A thin ceramic heating element and the thermal fuse on its back are held down by one steel strap. We want an elastic piece between them, so that both are pressed and neither cracks.

Heights are from the element's back, which is 10 × 7 mm. The fuse, 5.8 × 5.8 and 2.3 high, lies at its centre. The strap's underside is at 3.6; the strap is 1.2 thick and has a central window of 2.2 × 3.2, the longer side running across the strap's length. Ribs stand 12 apart on either side, along the strap's length.

Press the two with 20 N or more together. The element runs at up to 110 °C, and the fuse opens at 150; the strap must not cool the fuse, or it would open late. It has to stay in place while the strap is being screwed down. Indoors, 100 a year.

Heat decides the material: silicone of 70 Shore A bears 200 °C and insulates the fuse from the strap. I laser-cut it from 3 mm sheet and stand it on edge, so the outline does all the work and no mould is needed.

It is 4 high in a gap of 3.6, a squeeze of 0.4. A notch 2.3 high straddles the fuse, so two legs press the element while the 1.7 above the notch presses the fuse. Over the fuse the rubber is squeezed by 24 %, about 1.7 MPa. The strap's window leaves the middle 2.2 of the notch's 5.4 unpressed, so this acts on 3.2 × 3, about 10 mm². Under the legs it is 10 %, about 0.6 MPa on 14 mm². Together that is about 25 N. Silicone of 60 Shore A would give only 1.1 and 0.4 MPa, about 16 N, which is too little.

The notch is 5.4 wide for a 5.8 fuse, so it grips while the strap goes on. A 2 mm tab on top stands in the strap's window and stops the cushion from wandering. At 11 wide it leaves 0.5 to each rib for bulging.

The part in CadQuery (millimetres):

```python
"""Clamp cushion. Lies flat: its legs stand on the element, and its notch grips the fuse. It keeps the strap from cooling the fuse."""

import cadquery as cq

SHEET = 1.2
FUSE_SIZE = (5.8, 5.8, 2.3)                 # lies on the element itself
CUSHION_SIZE = (11, 3, 4)
CUSHION_GRIP = 0.4
CUSHION_TAB = 2

width, thickness, height = CUSHION_SIZE
notch = FUSE_SIZE[0] - CUSHION_GRIP

result = (
    cq.Workplane("XY")
    .polyline([
        (-width / 2, 0),
        (-notch / 2, 0),
        (-notch / 2, FUSE_SIZE[2]),
        (notch / 2, FUSE_SIZE[2]),
        (notch / 2, 0),
        (width / 2, 0),
        (width / 2, height),
        (CUSHION_TAB / 2, height),
        (CUSHION_TAB / 2, height + SHEET),
        (-CUSHION_TAB / 2, height + SHEET),
        (-CUSHION_TAB / 2, height),
        (-width / 2, height),
    ])
    .close()
    .extrude(thickness / 2, both=True)
)
```
